A clear plastic roof, 8 mm thick, lies on the four corner posts of a benchtop enclosure. One cap on each corner holds it down. Datum: the post's axis at the roof's top face, Z up.

- The post below is a round of radius 25.5 mm with two flats, 19 mm from the axis on +X and +Y, that meet in a 6 mm radius. The cap must continue this outline and not overhang it.
- The roof's corner is rounded to the same 25.5 mm, and has a 9 mm hole on the axis.
- An M8 countersunk screw, 35 mm long, runs down the axis into the post, which is threaded 24 mm deep from Z −8.
- The roof is brittle: the screw must not wedge or dent it.
- Pulling the door's handle can lift the roof with 60 N; take it all on one cap.
- Hands and cloths pass over it, so no sharp top edges and no proud screw.
- 800 a year.

A countersunk head set straight into the roof would wedge its hole open and crack it. The cap takes the head instead and spreads the clamping over more than 1,600 mm², so the 60 N pull is negligible.

I mill it from 6061-T6, tumble it and powder-coat it. The outline repeats the post: radius 25.5 mm with the two flats at 19 mm and the 6 mm corner between them.

It is 8 mm thick. The countersink, 17.9 mm at the mouth, goes 4.5 mm deep and leaves 3.5 mm of straight 9 mm hole under the head. The 35 mm screw then passes 16 mm of cap and roof and has 19 mm in the post, short of the thread's 24 mm.

A 3 mm radius runs round the top edge for hands and cloths. The underside stays flat, to meet the roof without a gap.

The part in build123d (millimetres):

```python
"""Post cap."""

from build123d import *

CUT = Mode.SUBTRACT
CLEAR = {2.5: 2.9, 3: 3.4, 4: 4.5, 8: 9}
POST_R = 25.5
POST_FLAT = 19
CAP_H = 8
CAP_EDGE = 3


def drill(places, d, depth):
    with Locations(*places):
        Cylinder(d / 2, depth, align=(Align.CENTER, Align.CENTER, Align.MAX), mode=CUT)


def sink(places, mouth, d, depth):
    """A hole with a countersink of 90 degrees."""
    drill(places, d, depth)
    with Locations(*places):
        Cone(d / 2, mouth / 2, (mouth - d) / 2, align=(Align.CENTER, Align.CENTER, Align.MAX), mode=CUT)


def post_outline():
    with BuildSketch() as outline:
        Circle(POST_R)
        with Locations((POST_FLAT, POST_FLAT)):
            RectangleRounded(60, 60, 6, align=Align.MAX, mode=Mode.INTERSECT)
    return outline.sketch


with BuildPart() as part:
    extrude(post_outline(), CAP_H)
    fillet(part.edges().group_by(Axis.Z)[-1], CAP_EDGE)
    sink([Pos(0, 0, CAP_H)], 2.24 * 8, CLEAR[8], CAP_H)

result = part.part
```
